A carrier's 15-litre diesel tank is built from flat and folded sheets, and this is its outer side wall, 40 a year. It stands on the tank's floor plate and fits under a folded top sheet 364 mm long, whose underside is 269.7 mm above the floor; the two end walls meet its inner face 4 mm in from the ends of that sheet. It carries the drain, a round boss 24 mm in diameter with an M14 thread, which should lie as low as joining allows and 40 mm from the front end, and it must stay tight under a full tank shaken at three times gravity.

Diesel 0.27 m deep presses with 2.2 kPa at the floor, or 6.7 kPa when shaken. For a panel of this shape the stress is about 0.4 × 0.0067 MPa × (270 / 3.04)² = 21 MPa, even with that pressure over the whole face. So 3.04 mm sheet is enough, and it is thick enough to TIG weld without burning through.

I use aluminium 5052, which is light, welds well and needs no coating on the inside. The wall is a plain laser-cut rectangle, 364 × 269.7 mm. Because it runs 4 mm past the end walls, each corner has a ledge for a fillet weld.

The drain's hole is 24.4 mm, an easy slip fit for the boss. Its centre is 15.7 mm above the floor, which leaves 3.5 mm of sheet below the hole to weld to. About half a litre stays in the tank below the thread. The outside is powder coated after welding.

The model, in FreeCAD:

```python
"""Fuel tank side, drawn at its place on the carrier: x points forward and y up from the ground.
The tank's floor lies at y = TANK_LOW (314.29), the wall's front end at x = 520, and its outer face on z = 0."""

import FreeCAD as App
import Part
from FreeCAD import Vector

SHEET = 3.04
STOUT = 4.76
HEAVY = 9.53
HULL_TOP = 300
DECK_Z = HULL_TOP + HEAVY
FUEL_TANK = (156, 520, 98, 262, 587)
SMALL_BOSS = (24, 14, 12)
FUEL_DRAIN_AT = (480, 330)


def plate(x0, x1, y0, y1, t, holes=()):
    """A flat plate on z = 0 with round holes, given as (diameter, x, y)."""
    part = Part.makeBox(x1 - x0, y1 - y0, t, Vector(x0, y0, 0))
    for d, x, y in holes:
        part = part.cut(Part.makeCylinder(d / 2, t + 2, Vector(x, y, -1)))
    return part


TANK_LOW = DECK_Z + STOUT
BOSS_PLAY = 0.4

rear, front, _, _, top = FUEL_TANK

result = plate(rear, front, TANK_LOW, top - SHEET, SHEET, [(SMALL_BOSS[0] + BOSS_PLAY, *FUEL_DRAIN_AT)])
Part.show(result)
```
